This part holds one rover wheel's reducer and shaft bearings. Positions in mm along the axle, from the steering axis outward.

- Wheel carrier: socket 116 across, floor at 36, mouth at 38. Six M5 on a 96 circle, from 30°, reach 13 past the floor.
- Reducer ring: 85 across, seated at 54, with twelve M4 on 75 that reach 6 beyond. Its flexing cup needs a room of 66 to 76; the shaft's 40 mm head follows, to 91.
- Bearings 6005 (25 × 47 × 12) at 93 and 140. They must not load each other.
- Seal 35 × 47 × 7 at 153–160.
- The turning hub begins at 161; its skirt, bore 51.5, reaches back to 158.
- Load at 209.5: 490 N upward; at the tyre's tread, radius 191, 343 N sideways.
- Reducer and bearings must share one axis.
- Sand. 8 a year.

Reducer, bearings and seal all want one axis, so the housing is a single turned piece, 6061-T6, drilled and anodised.

Outside it steps down as the contents shrink: 116 mm at the carrier, then 104, 84 and, past a short cone, 56 mm round the outer bearing. At the cone's foot the outer bearing's 2.5 kN bends it at 5 MPa, so seats and threads set the walls, not strength.

The bore is 85 mm for the reducer, 66 mm for the cup and 47 mm for the bearings, with a 42 mm land between. The outer seat is 0.1 mm deeper than the bearing needs, which keeps the two from pressing on each other.

The last 3 mm are turned to 50.5 mm and run under the hub's skirt with 0.5 mm of gap, so sand meets a corner before the seal. Six small holes start in the cone, each from a spot face, so the drill doesn't wander.

CAD program (CadQuery, mm):

```python
"""Axle housing."""

import math
import cadquery as cq

WIDE_FIT = 0.1
EDGE = 0.5
PITCH = {3: 0.5, 4: 0.7, 5: 0.8, 6: 1, 8: 1.25}
CORE = {3: 2.5, 4: 3.3, 5: 4.2, 6: 5, 8: 6.8}
SPLINE_D = 85
SPLINE_PCD = 75
SPLINE_N = 12
CUP_ROOM_D = 66
KNUCKLE_PCD = 96
AXLE_START, AXLE_SEAT = 36, 54
AXLE_STEPS = [(116, 48), (104, 80), (84, 112), (56, 160)]  # diameter, end
AXLE_CONE, AXLE_END = 10, AXLE_STEPS[-1][1]
CONE_PCD, CONE_HOLE_D, CONE_HOLE_DEPTH = 70, 4.5, 12  # six holes in the cone, from its small end
CONE_SPOT_D, CONE_SPOT_DEPTH = 8, 8  # a spot face gives the drill a square start
BALL_OD = 47
BALL_W = 12
BALL_AT = (93, 140)
AXLE_BORE = 42
BALL_SEAT, BALL_FLOAT = BALL_OD - 0.01, 0.1  # K7; the end play keeps the two bearings from loading each other
SKIRT_BORE, SKIRT_L, SKIRT_GAP = 51.5, 3, 1  # the hub's skirt runs over the housing's end and keeps sand off the seal


def around(pcd, count, start=0):
    """Points of a bolt circle."""
    return [(pcd / 2 * math.cos(a), pcd / 2 * math.sin(a)) for a in (math.radians(start + 360 * k / count) for k in range(count))]


def drill(points, z, d, depth):
    """Cutters for round holes from a level face, upwards or (negative depth) downwards."""
    return cq.Workplane("XY", origin=(0, 0, z)).pushPoints(points).circle(d / 2).extrude(depth)


def pilot_depth(size, depth):
    return depth + 2 * PITCH[size]


def tap(points, z, size, depth):
    """Blind tapped holes, with their deeper core holes."""
    return drill(points, z, size, depth).union(drill(points, z, CORE[size], pilot_depth(size, depth)))


def half_section(*corners):
    """A turned outline from (diameter, z), or (diameter, z, chamfer), as (radius, z) points."""
    points, out = [(c[0] / 2, c[1]) for c in corners], []
    for k, corner in enumerate(corners):
        if len(corner) == 2:
            out.append(points[k])
            continue
        for other in (points[k - 1], points[(k + 1) % len(points)]):
            share = corner[2] / math.dist(points[k], other)
            out.append(tuple(a + (b - a) * share for a, b in zip(points[k], other)))
    return out


SPLINE_TAP = 8
KNUCKLE_BOLTS = around(KNUCKLE_PCD, 6, 30)
(FLANGE_D, FLANGE_END), (BARREL_D, BARREL_END), (WAIST_D, WAIST_END), (NOSE_D, _) = AXLE_STEPS
AXLE_TAP = 15
CONE_END, CONE_HOLES = WAIST_END + AXLE_CONE, around(CONE_PCD, 6)
AXLE_HOUSING = half_section(
    (SPLINE_D, AXLE_START, EDGE), (FLANGE_D - WIDE_FIT, AXLE_START, EDGE), (FLANGE_D - WIDE_FIT, FLANGE_END, 1), (BARREL_D, FLANGE_END), (BARREL_D, BARREL_END, 2), (WAIST_D, BARREL_END),
    (WAIST_D, WAIST_END), (NOSE_D, CONE_END), (NOSE_D, AXLE_END - SKIRT_L, EDGE), (SKIRT_BORE - SKIRT_GAP, AXLE_END - SKIRT_L), (SKIRT_BORE - SKIRT_GAP, AXLE_END, EDGE),
    (BALL_SEAT, AXLE_END, EDGE), (BALL_SEAT, BALL_AT[1] - BALL_FLOAT), (AXLE_BORE, BALL_AT[1] - BALL_FLOAT),
    (AXLE_BORE, BALL_AT[0] + BALL_W), (BALL_SEAT, BALL_AT[0] + BALL_W), (BALL_SEAT, BALL_AT[0] - 2, EDGE), (CUP_ROOM_D, BALL_AT[0] - 2), (CUP_ROOM_D, AXLE_SEAT, EDGE), (SPLINE_D, AXLE_SEAT))

result = (
    cq.Workplane("XZ")
    .polyline(AXLE_HOUSING)
    .close()
    .revolve(360, (0, 0, 0), (0, 1, 0))
    .cut(tap(around(SPLINE_PCD, SPLINE_N), AXLE_SEAT, 4, SPLINE_TAP))
    .cut(tap(KNUCKLE_BOLTS, AXLE_START, 5, AXLE_TAP))
    .cut(drill(CONE_HOLES, CONE_END, CONE_SPOT_D, -CONE_SPOT_DEPTH))
    .cut(drill(CONE_HOLES, CONE_END, CONE_HOLE_D, -CONE_HOLE_DEPTH))
)
```
